A bathroom cupboard in a traditional style needs a door for an opening 420 wide and 635 high. It turns on a pin 2.9 mm outside its left edge and 10 mm in front of its face, and the pin's axis is 417.1 from the opening's right edge. When shut, its back lies 15 mm behind the cabinet's face, against a stop, with its front flush. Measured from the door's centre, twelve 2.5 x 16 screws enter the left edge 50 apart and 7.5 behind the front, and a 1.5 mm strike plate sits on the back 188.8 to the right, with two 2.5 x 12 screws 34 apart. A mitred frame, 409 x 628 outside and 36 wide, is glued on the front. The catch pulls with 20 N, the air is damp, and 10,000 doors are made a year.

The swing sets the width. At 411 wide, the back corner on the latch side turns at √(413.9² + 25²) = 414.6 from the pin, so it passes the opening's edge at 417.1 with 2.5 to spare. The height of 630 leaves 2.5 above and below.

The panel is 15 mm plywood, which fills the depth and holds screws in its edge. A separate frame and loose panel would look right too, but means more pieces and joints. I rout the look into one board: a recess of 300 x 515, 7 deep, round a raised field of 160 x 375. One V cutter makes the bevels, which lean 30 degrees from upright. Under the recess 8 mm remains.

The recess stays inside the glued frame, so the frame lies on flat board. The strike's pilot holes are 11.5 deep in full thickness and don't break through the front.

CAD program (CadQuery, mm):

```python
"""Door panel, lying on its back: the origin is the middle of the back face, Z points out of the front, Y is up when hung, and the hinge edge is at -X."""

from math import radians, tan
import cadquery as cq

BOARD = 15
OPENING_W = 420
DOOR_W = 411
DOOR_H = 630
DOOR_T = BOARD
RECESS_W, RECESS_H, FIELD_W, FIELD_H, RECESS_DEPTH, BEVEL = 300, 515, 160, 375, 7, 30
BEVEL_W = RECESS_DEPTH * tan(radians(BEVEL))
LEAF_T = 1.21
KNUCKLE_PITCH = 50
KNUCKLE_BORE = 3.3
HINGE_SCREWS = 12
KNUCKLE_R = KNUCKLE_BORE / 2 + LEAF_T
HINGE_X = KNUCKLE_R - OPENING_W / 2
DOOR_X = HINGE_X + KNUCKLE_R + DOOR_W / 2
SCREW_STEPS = [(k - (HINGE_SCREWS - 1) / 2) * KNUCKLE_PITCH for k in range(HINGE_SCREWS)]
PILOT = 1.8
PILOT_DEPTH = 16
STRIKE_PILOT_DEPTH = 11.5
STOP_LAP = 12
CATCH_W = 16
CATCH_PITCH = 34
STOP_X = OPENING_W / 2 - STOP_LAP
STRIKE_X = STOP_X - CATCH_W / 2

recess = (
    cq.Workplane("XY", origin=(0, 0, DOOR_T))
    .rect(RECESS_W, RECESS_H)
    .workplane(offset=-RECESS_DEPTH)
    .rect(RECESS_W - 2 * BEVEL_W, RECESS_H - 2 * BEVEL_W)
    .loft(combine=True)
)

# raised field
field = (
    cq.Workplane("XY", origin=(0, 0, DOOR_T - RECESS_DEPTH))
    .rect(FIELD_W + 2 * BEVEL_W, FIELD_H + 2 * BEVEL_W)
    .extrude(RECESS_DEPTH, taper=BEVEL)
)

hinge_pilots = (
    cq.Workplane("YZ", origin=(-DOOR_W / 2, 0, DOOR_T - BOARD / 2))
    .pushPoints([(step, 0) for step in SCREW_STEPS])
    .circle(PILOT / 2)
    .extrude(PILOT_DEPTH)
)

strike_pilots = (
    cq.Workplane("XY", origin=(STRIKE_X - DOOR_X, 0, 0))
    .rarray(1, CATCH_PITCH, 1, 2)
    .circle(PILOT / 2)
    .extrude(STRIKE_PILOT_DEPTH)
)

result = (
    cq.Workplane("XY")
    .box(DOOR_W, DOOR_H, DOOR_T, centered=(True, True, False))
    .cut(recess)
    .union(field)
    .cut(hinge_pilots)
    .cut(strike_pilots)
)
```
